- Locks an acetal end cap in an aluminium guide tube. There are two in each actuator, on opposite sides, so 200,000 a year.
- Distances count from the axis of the rod that runs through the cap.
- The tube's flat wall lies from 5.2 to 6.0 mm and has a 3 mm hole.
- The cap's wall lies beneath, from 4.55 to 5.2 mm, with a 2.2 mm hole in line with the first.
- The rod's surface passes at 4.5 mm and must never be touched, not even by a mark left from making, which may stand 0.5 mm high.
- Nothing may stand out from the tube.
- If the actuator's cut-off fails, the cap is pushed out with an estimated 190 N.
- It is fitted from outside and never removed.

Only the cap can hold this piece, as the tube's hole is plain. I mould it in acetal like the cap, so that the two can be welded ultrasonically.

The 3 mm head is 0.6 mm high and fills the width of the tube's hole. The pilot is 0.5 mm long: 2.6 mm wide over the 0.3 mm next to the head, and 2.2 mm beyond, where it finds the cap's hole.

A flat step on a flat cap, with a pilot no larger than its hole, would give the weld nothing to start it. A pointed ridge under the step would not do, as molten acetal sets before it spreads. So the 2.6 mm part is 0.2 mm a side larger than the cap's hole, and melts its way in. The melt rises and fills about 0.14 mm under the step, which sets the depth: the pilot stops 0.34 mm from the rod, and the head ends 0.06 mm below the tube's face. A head as high as the tube's wall, 0.8 mm, would stand out by 0.14 mm. The welding horn's tip is 2.5 mm wide, so that it follows the head into the hole without touching the tube. During welding, a mandrel in the cap's bore keeps melt out of the rod's way.

If the two studs took the whole 190 N, it would shear them at the cap's face, through the 2.6 mm part less the gate's dimple: 190 / (2 x 4.5 mm²) = 21 MPa, which is acceptable for a rare fault.

The gate cannot go on the visible head, so it goes on the pilot's end, in a dimple 0.4 mm deep and 1.4 wide. The dimple's floor is 0.74 mm from the rod, and would be 0.6 mm even if the step met the cap, so a 0.5 mm gate mark stays clear.

CAD program (OpenSCAD, mm):

```openscad
// Cap stud. Goes in from outside and is welded to the cap; its head fills the tube's hole, and a dimple in its pilot takes the gate.
// z = 0 is the shoulder, 5.2 mm from the rod's axis if it met the cap; the weld's melt holds it 0.14 mm further out. z points outward.

$fn = 96;

FIT = 0.05;
RUN = 0.15;
TUBE_H = 12;
STUD_D = 3;
ROD_D = 9;
TUBE_WALL = 0.8;
STUD_PILOT = 2.2;
WELD_D = 2.6;  // next to the head, the pilot melts its way into the cap's 2.2 mm hole
WELD_L = 0.3;
MELT_ROOM = 0.2;  // the head is this much lower than the tube's wall, as the melt lifts it
LEAD_IN = 0.2;
GATE_ROOM = 0.6;  // least room from the rod's surface to the dimple's floor, where the gate sits
DIMPLE_D = 1.4;
DIMPLE_AT = ROD_D / 2 + GATE_ROOM + TUBE_WALL - TUBE_H / 2;  // its floor, from the stud's shoulder

// A solid of revolution about z from [diameter, z] corners.
module turned(outline) {
    rotate_extrude()
        polygon([for (p = outline) [p[0] / 2, p[1]]]);
}

pilot_l = TUBE_H / 2 - TUBE_WALL - ROD_D / 2 - FIT - RUN;

turned([
    [0, DIMPLE_AT], [DIMPLE_D - 2 * LEAD_IN, DIMPLE_AT], [DIMPLE_D, -pilot_l], [STUD_PILOT, -pilot_l],
    [STUD_PILOT, -WELD_L], [WELD_D, -WELD_L], [WELD_D, 0], [STUD_D, 0],
    [STUD_D, TUBE_WALL - MELT_ROOM], [0, TUBE_WALL - MELT_ROOM]
]);
```
